A welding robot's wire feeder is live at welding voltage, up to about 100 V with no arc, and sits on a 6 mm steel bracket with a 4 mm plastic plate between them. Four M6 screws come up from below through 10.5 mm holes in bracket and plate; this piece keeps each screw, and the 12 mm washer under its head, from touching the bracket. The screws stay tight although the feeder gets warm, vibrates and is sometimes leaned on with 250 N. With four to a robot, we need 6,000 a year.

The screw becomes live through the feeder's thread, so it must be insulated both in the hole and under its head. One collared bush does both.

Phenolic laminate insulates, and it creeps less under a warm, tight screw than most plastics. It turns readily from tube, with no mould to pay for.

The body is 10 mm across with a 6.6 mm bore, which leaves a 1.7 mm wall round the screw. It is 9 mm long: through the 6 mm bracket and 3 mm into the plate. It stops 1 mm short of the feeder, so the screw clamps collar, bracket and plate, never the thin body. The collar is 23 mm across and 3 mm thick, and reaches 3 mm past a 17 mm washer all round, which lengthens the path that dust could bridge.

Under a 12 mm washer, the collar is too weak for a tight screw. Such a washer overlaps the edge of the 10.5 mm hole by only 0.75 mm all round, or 27 mm², and an M6 screw tightened to 10 N m, which suits the feeder's aluminium thread, pulls with about 8 kN. That is 300 MPa, which crushes the laminate or shears the collar into the hole, and the screw goes slack. The designer of the feeder's mounting is therefore asked for a hardened steel washer 17 mm across and 3 mm thick in its place, which brings the pressure down to 57 MPa, and the collar is drawn to suit. The 25 mm screws then still reach 9 mm into the feeder. They are of class 12.9, but must be tightened to 10 N m only: the 17 N m usual for that class would raise the pressure on the collar by 70%.

CAD program (CadQuery, mm):

```python
"""Feeder bush, drawn upside down: z = 0 is the bracket's underside, and -z points up into the bracket."""

import cadquery as cq

CLEAR = {3: 3.4, 4: 4.5, 5: 5.5, 6: 6.6, 8: 9, 10: 11, 12: 13.5, 16: 18}

FEEDER_BRACKET_T = 6
BUSH_COLLAR = 3

# The collar reaches 3 past a hardened washer, 17 across and 3 thick, which spreads the screw's pull over the bracket
result = (
    cq.Workplane("XY")
    .circle(23 / 2)
    .extrude(BUSH_COLLAR)
    .faces("<Z")
    .workplane()
    .circle(10 / 2)
    .extrude(FEEDER_BRACKET_T + 3)
    .faces(">Z")
    .workplane()
    .hole(CLEAR[6])
    .faces("<Z or >Z")
    .edges()
    .chamfer(0.3)
)
```
